A camera unit stands on four equal legs above a plate that turns with the robot's head. Design the leg. With four per robot, the yearly quantity is 600.

Datum is the plate's top face. The legs stand at the corners of an 80 × 42 mm rectangle. The camera unit's base rests 93 mm up. Plate and base each have a 4.5 mm hole on every leg's centre. The clamped thickness is 4 mm at the plate and 11.5 mm at the base.

On the way up each leg passes through a 10.8 mm hole in a plastic lid, 69 to 72 mm above the datum. The top 21 mm stay visible and are wetted by disinfectant mist.

A person may lean on the camera with 100 N sideways, 43 mm above the legs' upper ends. All four legs must be the same length, or the camera stands crooked.

The lid's 10.8 mm hole sets the diameter: 10 mm leaves 0.4 mm all round. The leg is turned from aluminium 6061, because its upper end shows and gets wet. Both end faces are turned, which controls the 93 mm length better than sawing would.

Each end has an M4 thread 11 mm deep, enough for about 8 mm of screw with room to spare. Two flats, 8 mm across and centred 35 mm up, let a spanner hold the leg while its lower screw is tightened. They lie below the lid, out of sight, and out of reach once it is fitted, which is before the camera unit. The upper screw needs no spanner on the leg: tightening it can turn the leg only the way that tightens the lower screw.

Leaning on the camera gives each leg 25 N. Held at both ends, it bends with 25 × 93 / 2 = 1.2 N·m. Over the threaded end that is 1,160 / 96 = 12 MPa. Tipping adds up to 100 × 89.5 / (2 × 42) = 107 N of pull on a leg, under 2 MPa, so aluminium is ample.

CAD program (OpenSCAD, mm):

```openscad
// Head spacer.

$fn = 96;

PITCH = 0.7;  // M4
FLAT_DEEP = 1;  // for a spanner
FLAT_W = 10;
FLAT_Z = 35;
YOKE_PLATE_Z = 1118;
YOKE_PLATE_T = 4;
YOKE_PLATE_TOP = YOKE_PLATE_Z + YOKE_PLATE_T;
SPACER_D = 10;
SPACER_THREAD = [4, 11];
TILT_BASE_Z = 1215;
SIDES = [-1, 1];
eps = 0.01;

// Goes down from the origin.
module drill(d, depth) {
    translate([0, 0, -depth])
        cylinder(d = d, h = depth + eps);
}

// A blind thread, over its tapping hole.
module tap(d, depth) {
    drill(d, depth);
    drill(d - PITCH, depth + 3 * PITCH);
}

module pillar(d, length, thread, deep) {
    r = d / 2;
    difference() {
        rotate_extrude()
            polygon([[0, 0], [r - 0.5, 0], [r, 0.5], [r, length - 0.5], [r - 0.5, length], [0, length]]);
        for (side = SIDES)
            translate([side * (r - FLAT_DEEP + 2), 0, FLAT_Z])
                cube([4, d, FLAT_W], center = true);
        mirror([0, 0, 1])
            tap(thread, deep);
        translate([0, 0, length])
            tap(thread, deep);
    }
}

pillar(SPACER_D, TILT_BASE_Z - YOKE_PLATE_TOP, SPACER_THREAD[0], SPACER_THREAD[1]);
```
